On a robot's turntable, cables pass close to an upright servomotor and mustn't rub on it. A post on each side of the motor holds them off.

- Datum: the middle between two M6 threads, 22 mm apart, in the turntable's top.
- The motor's mounting pad stands 25 mm from the line through the threads and parallel to it. The post mustn't touch it.
- On one post a 32 mm conduit crosses 188 mm up and a 16 mm hose 218 mm up, both rising at about 30°. On the other a 16 mm bundle crosses 188 mm up.
- The lines run along the motor's side, with their backs 19 mm from the threads' line.
- They are strapped on with cable ties. A snagged line may tug with 50 N.
- Indoors, with oil mist. 1,200 a year.

An angle does the job: a foot under the two screws and a leg between the lines and the motor. It is laser-cut from 4 mm S235 and bent once. Tumbling then takes the sharp edges off before powder coating, since ties and jackets bear on them.

The leg's outer face stands 23 mm from the screws, 2 mm short of the motor's pad. Its inner face is at 19 mm, where the lines lie.

The leg is 40 mm wide and 236 high. A 50 N tug at 218 mm bends it at the foot with 50 × 214 = 10.7 N m, which is 100 MPa in a 40 × 4 section and well below yield.

Four 6 mm tie holes stand at 140, 172, 204 and 226 mm. The middle pair straddles the line at 188, and the top pair the hose. One shape serves both sides of the motor.

The model, in build123d:

```python
"""Cable post. Holds the lines off motor 1"""

import math
from typing import NamedTuple
from build123d import *

class Holes(NamedTuple):
    """Like holes, drilled down from a plane. kind: "drill", "tap", "ream" or "bottom" (reamed right down); head: a counterbore (across, deep); sink: a countersink across; fine: a fine thread's pitch."""
    plane: Plane
    points: list
    d: float
    depth: float
    kind: str = "drill"
    head: tuple = None
    sink: float = 0
    fine: float = 0

    @property
    def pitch(self):
        return self.fine or PITCH[self.d]


class Seat(NamedTuple):
    """A round recess under a plane. fit: bored H7 or gauged, with a lead-in; cored: open so wide in the blank; boss: a spigot that stays; over: metal above the plane."""
    plane: Plane
    d: float
    depth: float
    fit: bool = False
    cored: float = 0
    boss: float = 0
    over: float = 0


class Flat(NamedTuple):
    """A face milled down to a plane: length along the plane's x, width, corner radius, and the metal above it."""
    plane: Plane
    length: float
    width: float
    corner: float = 12
    over: float = 7


X, Y, Z = Vector(1, 0, 0), Vector(0, 1, 0), Vector(0, 0, 1)


def facing(way, x=0, y=0, z=0):
    """The plane at a point that looks that way; its x is the part's x, or its y on a plane that looks along x."""
    return Plane((x, y, z), Y if abs(way.X) > 1e-6 else X, way)


LEAD_IN = 0.5
PITCH = {3: 0.5, 4: 0.7, 5: 0.8, 6: 1, 8: 1.25, 10: 1.5, 12: 1.75, 16: 2, 24: 3}
CLEAR = {3: 3.4, 4: 4.5, 5: 5.5, 6: 6.6, 8: 9, 10: 11, 12: 13.5, 16: 17.5, 24: 26}
DRILL_POINT, JIG_POINT = 140, 118
POST_SCREWS = [(0, -11), (0, 11)]
CUT = Mode.SUBTRACT


def outline(points, plane=Plane.XY):
    """A face through corners (x, y); a third number rounds that corner."""
    spots, ends, edges = [Vector(p[0], p[1]) for p in points], [], []
    for k, (point, here) in enumerate(zip(points, spots)):
        if len(point) < 3:
            ends.append((here, here))
            continue
        back, on = (spots[k - 1] - here).normalized(), (spots[(k + 1) % len(spots)] - here).normalized()
        half = math.acos(back.dot(on)) / 2
        ends.append((here + back * point[2] / math.tan(half), here + on * point[2] / math.tan(half)))
        edges.append(Edge.make_three_point_arc(ends[-1][0], here + (back + on).normalized() * point[2] * (1 / math.sin(half) - 1), ends[-1][1]))
    edges += [Edge.make_line(a[1], b[0]) for a, b in zip(ends, ends[1:] + ends[:1]) if (a[1] - b[0]).length > 1e-6]
    face = Face(Wire(edges))
    return plane * (face if face.normal_at().Z > 0 else -face)


def oblong(x0, x1, y0, y1, radius, plane=Plane.XY):
    return outline([(x, y, radius) if radius else (x, y) for x, y in ((x0, y0), (x1, y0), (x1, y1), (x0, y1))], plane)


def spun(profile, plane=Plane.XY):
    """The solid of a profile (radius, height) about a plane's normal."""
    return plane * Solid.revolve(outline(profile, Plane.XZ), 360, Axis.Z)


def turned(profile, plane=Plane.XY, mode=Mode.ADD):
    revolve(plane * outline(profile, Plane.XZ), Axis(plane.origin, plane.z_dir), mode=mode)


def spread(cuts):
    return [(name, cut) for name, entry in cuts.items() for cut in (entry if isinstance(entry, list) else [entry])]


def drilled(holes):
    """The drill for a hole, and how deep its full size goes."""
    if holes.kind == "tap":
        return round(holes.d - holes.pitch + 0.01, 1), holes.depth + 3 * holes.pitch
    return (round(holes.d - 0.2, 1), holes.depth + (holes.kind == "ream")) if holes.kind != "drill" else (holes.d, holes.depth)


def hole_profile(holes):
    drill, deep = drilled(holes)
    point = drill / 2 / math.tan(math.radians(DRILL_POINT / 2)) if drill <= 25 else 0
    r, mouth = holes.d / 2, [(holes.d / 2, 1)]
    if holes.head:
        mouth = [(holes.head[0] / 2, 1), (holes.head[0] / 2, -holes.head[1]), (r, -holes.head[1])]
    if holes.sink:
        mouth = [(holes.sink / 2, 1), (holes.sink / 2, 0), (r, r - holes.sink / 2)]
    if holes.kind == "bottom":
        return [(0, 1), *mouth, (r, -holes.depth), (drill / 2, -deep), (0, -deep - drill / 2 / math.tan(math.radians(JIG_POINT / 2)))]
    pilot = [(drill / 2, -holes.depth), (drill / 2, -deep)] if drill < holes.d else []
    return [(0, 1), *mouth, (r, -holes.depth), *pilot, (0, -deep - point)]


def seat_profile(seat):
    r, inner, top = seat.d / 2, seat.boss / 2, seat.over or 1
    wall = [(r + LEAD_IN, top), (r + LEAD_IN, 0), (r, -LEAD_IN)] if seat.fit and not seat.boss else [(r, top)]
    return [(inner, top), *wall, (r, -seat.depth), (inner, -seat.depth)]


def machine(cuts):
    """Cuts the listed faces, seats and holes from the part that is being built."""
    for _, cut in spread(cuts):
        if isinstance(cut, Flat):
            extrude(oblong(-cut.length / 2, cut.length / 2, -cut.width / 2, cut.width / 2, cut.corner, cut.plane), cut.over, mode=CUT)
        elif isinstance(cut, Seat):
            turned(seat_profile(cut), cut.plane, CUT)
    drills = [place * spun(hole_profile(cut)) for _, cut in spread(cuts) if isinstance(cut, Holes) for place in places(cut)]
    if drills:
        add(drills, mode=CUT)


def places(holes, rise=0):
    """Where the screws of a set of holes bear, so far above its plane."""
    return [holes.plane.location * Pos(x, y, rise) for x, y in holes.points]


class Angle(NamedTuple):
    """A bent strip: its foot runs from heel to face along x, its leg stands so high on it (or hangs), and ties pass the leg's holes."""
    wide: float
    heel: float
    face: float
    high: float
    ties: list


ANGLE_SHEET, TIE_HOLE = 4, 6
POST_ANGLE = Angle(40, -10, 23, 236, [(0, z) for z in (140, 172, 204, 226)])


def bent(angle, screws):
    t, (wide, heel, face, high, ties) = ANGLE_SHEET, angle
    outer, inner = (0, t) if high > 0 else (t, 0)
    extrude(outline([(heel, outer), (face, outer, 2 * t), (face, high), (face - t, high), (face - t, inner, t), (heel, inner)], Plane.XZ), wide / 2, both=True)
    machine({"foot": Holes(facing(Z, z=t), screws, CLEAR[6], t + 1), "ties": Holes(facing(X, face), ties, TIE_HOLE, t + 1)})


with BuildPart() as part:
    bent(POST_ANGLE, POST_SCREWS)

result = part.part
```
